- Turns a piston rod's push into the thrust of two links, and takes their side load on a slide.
- Datum: link pin at x = y = z = 0; x toward the piston, y toward the loaded flank.
- Slide: slots 24 mm wide in two plates, from z = 10 to 18 on each side, closed at z = 18.
- Stop: a flat nib, 6.5 mm wide about y = 0, at the front of each slot. The nose must meet it at x = -10.5, where the links stand 1 degree short of square; a nose 0.6 mm shorter would let them reach dead centre.
- Links: 6 mm thick, centred on z = ±6.75, with heads of 10.5 mm radius. They leave toward -y and swing forward.
- A lever passes close under the nose on the -y side.
- Pin: 12.01 mm, 35 mm long, fast in this piece.
- Piston rod: shoulder at x = 44, M12 end 18 mm long ahead of it, 15.93 mm shank behind.
- A sensor flag on the +y side: two M3 screws at x = 38, z = ±5.5.
- Loads: 11.9 kN sideways, 2.5 kN along x. Greased. 1,000 a year.

The links sit on both sides of the middle and the slots lie outside them, so the piece is a fork of three prongs. It is 23.94 mm wide, 0.06 mm less than the slots, and 35.6 mm high. Each gap is 6.5 mm for a 6 mm link, and the side load passes from the links through the pin to the outer prongs.

The loaded side stays flat from 9 mm ahead of the pin almost to the tail, so that 11.9 kN bears on a face and not on an edge. The other side tapers by 6 mm toward the nose, to let the lever pass.

It is milled from 16MnCr5, case-hardened round the pin and ground: the slide needs a hard skin, the threads a tough core. The pin's bore is 0.02 mm tight. A 15.95 mm bore, 6 mm deep, centres the rod, so the M12 thread only draws it home.

The model, in build123d:

```python
"""Rod end. Three prongs: the outer two run in the guide plates, and a link lies in each gap."""

import math
from build123d import *

EDGE = 0.4  # broken edges
LEAD = 0.5  # lead-in of bores, spigots and shaft ends
PIN_PRESS = 0.02
DRILL = {3: 2.5, 4: 3.3, 5: 4.2, 6: 5, 10: 8.5, 12: 10.2}
GUIDE_T = 8
CORE_T = 10
INSIDE = CORE_T + GUIDE_T  # middle plane to the inner face of an outer plate
ROD_Y = 34
LEVER = 40
TILT = 5
LINK = ROD_Y / math.cos(math.radians(TILT))
PIN_X = -LEVER + LINK * math.sin(math.radians(TILT))
PIN_D, END_PLAY = 12, 0.2
ROD_PIN_SIZE = PIN_D + 0.01
ROD_PIN_SEAT = ROD_PIN_SIZE - PIN_PRESS  # as ground
LINK_R = 10.5
SLOT_W = 24
SLOT_PLAY = 0.06
CENTRE_T = 7
ROOT_R = 0.5
ROD_D = 16
ROD_PLAY = 0.1
ROD_M = 12
FORK_SEAT, FORK_GAP, FORK_THREAD, FORK_DRILLED = 44, 11, 21, 25
PILOT_D, PILOT_L = ROD_D - ROD_PLAY / 2, 6  # this bore centres the rod, so that its thread only draws it home
FORK_DROP, FORK_RELIEF, FORK_CORNER = 6, 17, 1.5  # the nose tapers on the near side, where the lever passes; the loaded side is flat to its corner
FORK_TAIL, FORK_SIDE = FORK_SEAT + PILOT_L, (SLOT_W - SLOT_PLAY) / 2
FORK_HALF, GAP_W, GAP_Z = INSIDE - END_PLAY, CORE_T - CENTRE_T / 2, (CORE_T + CENTRE_T / 2) / 2
ROD_X = PIN_X + FORK_SEAT
FLAG_ROOT = 12
FLAG_M = 3
FLAG_SCREWS = (-5.5, 5.5)
FLAG_THREAD = 5.2
FLAG_DRILLED = 6.1
FLAG_X = ROD_X - FLAG_ROOT / 2


def outline(corners):
    """A polygon through (x, y, radius) corners."""
    with BuildSketch() as sketch:
        Polygon(*[corner[:2] for corner in corners], align=None)
        for x, y, radius in corners:
            if radius:
                fillet(sketch.vertices().sort_by_distance((x, y, 0))[0], radius)
    return sketch.sketch


def turned(profile):
    """A solid of revolution about z through (radius, z) points; a third number rounds that corner."""
    section = outline([(*corner, 0)[:3] for corner in profile])
    with BuildPart() as part:
        with BuildSketch(Plane.XZ):
            add(section)
        revolve(axis=Axis.Z)
    return part.part


def through(d, depth, lead=LEAD, lead_out=LEAD):
    """A through hole from z = 0 downward, with chamfered mouths."""
    r = d / 2
    top = [(r + lead, 0), (r, -lead)] if lead else [(r, 0)]
    bottom = [(r, lead_out - depth), (r + lead_out, -depth)] if lead_out else [(r, -depth)]
    return turned([(0, 0), *top, *bottom, (0, -depth)])


def blind(d, drill, deep, drilled, lead=EDGE):
    """A tapped or reamed hole from z = 0 downward, which ends in the drill's point."""
    point = drill / 2 / math.tan(math.radians(70))
    top = [(d / 2 + lead, 0), (d / 2, -lead)] if lead else [(d / 2, 0)]
    return turned([(0, 0), *top, (d / 2, -deep), (drill / 2, -deep), (drill / 2, -drilled), (0, -drilled - point)])


def rim_edges(part, end):
    """The outer edges of a part's lowest (0) or highest (-1) face."""
    return part.faces().sort_by(Axis.Z)[end].outer_wire().edges()


def fork_outline(grow=0.0):
    """Its nose is flush with the links' heads."""
    side = FORK_SIDE + grow
    return outline([(-LINK_R, FORK_DROP - side, 3), (FORK_RELIEF - LINK_R, -side, 6), (FORK_TAIL, -side, 1), (FORK_TAIL, side, 1), (-LINK_R, side, FORK_CORNER)])


def fork_gaps():
    length = FORK_GAP + LINK_R + GAP_W
    with BuildSketch() as sketch:
        with Locations(*[(FORK_GAP - length / 2, side * GAP_Z) for side in (-1, 1)]):
            SlotCenterToCenter(length, GAP_W)
    return sketch.sketch


pilot = PILOT_D / 2
with BuildPart() as fork:
    extrude(fork_outline(), FORK_HALF, both=True)
    chamfer(rim_edges(fork, 0) + rim_edges(fork, -1), LEAD)
    with BuildSketch(Plane.XZ):
        add(fork_gaps())
    extrude(amount=SLOT_W, both=True, mode=Mode.SUBTRACT)
    with Locations((0, 0, FORK_HALF)):
        add(through(ROD_PIN_SEAT, 2 * FORK_HALF), mode=Mode.SUBTRACT)
    with Locations(Location((FORK_TAIL, 0, 0), (0, 90, 0))):
        add(turned([(0, 0), (pilot + EDGE, 0), (pilot, -EDGE), (pilot, -PILOT_L, ROOT_R), (0, -PILOT_L)]), mode=Mode.SUBTRACT)
    with Locations(Location((FORK_SEAT, 0, 0), (0, 90, 0))):
        add(blind(ROD_M, DRILL[ROD_M], FORK_THREAD, FORK_DRILLED, 0.2), mode=Mode.SUBTRACT)
    with Locations(*[Location((FLAG_X - PIN_X, FORK_SIDE, z), (-90, 0, 0)) for z in FLAG_SCREWS]):
        add(blind(FLAG_M, DRILL[FLAG_M], FLAG_THREAD, FLAG_DRILLED, 0), mode=Mode.SUBTRACT)

result = fork.part
```
